Bolts pass through the hollow steering tubes of a pallet-wrapping machine, and tightening them must not flatten the tubes. A small part is needed at each bolt.

- Tube: flat oval steel, 80 x 40 mm outside, 2.5 mm wall.
- An M10 bolt crosses the 40 mm way, through the middle of the flat faces. Plates or nuts bear on both faces.
- Bolt force: 15 kN.
- The part must stay in place when the bolt is out.
- Holes in the tube can be drilled to suit it.
- The tubes are welded and painted after this part goes in.
- Needed: 2500 a year.

A short piece of thick tube carries the bolt's force straight from one face to the other. Precision tube of 16 mm with a 2.5 mm wall has an 11 mm bore, the normal clearance for M10, so sawing to length is the only forming step.

It is 40 mm long, flush with both faces of the oval tube. Plate and nut then bear on the sleeve's ends. If it stopped inside the walls, they could still be pulled in.

The ring has 106 mm² of steel, so 15 kN gives 141 MPa, within the 235 of S235. Full tightening of an 8.8 bolt, about 27 kN, would pass that limit, so the drawing must state the lower torque.

The sleeve is welded in at both faces, which holds it and closes the tube. The weld beads are then ground flush, or plate and nut would stand on them instead of on the sleeve's ends. It is coated together with the tube.

The model, in build123d:

```python
"""Crush sleeve."""

from build123d import *

UP = (Align.CENTER, Align.CENTER, Align.MIN)
DOWN = (Align.CENTER, Align.CENTER, Align.MAX)


def holes(d, points, plane=Plane.XY, depth=None):
    """Holes from a plane into what lies behind it, or right through the piece."""
    with Locations(*[plane.location * Pos(*p) for p in points]):
        Cylinder(d / 2, depth or 6000, align=DOWN if depth else Align.CENTER, mode=Mode.SUBTRACT)


OVAL = (80, 40)
CRUSH_SLEEVE = 16  # welded through the oval tubes at each bolt
d = CRUSH_SLEEVE
wall = 2.5
length = OVAL[1]

with BuildPart() as piece:
    Cylinder(d / 2, length, align=UP)
    holes(d - 2 * wall, [(0, 0)])

result = piece.part
```
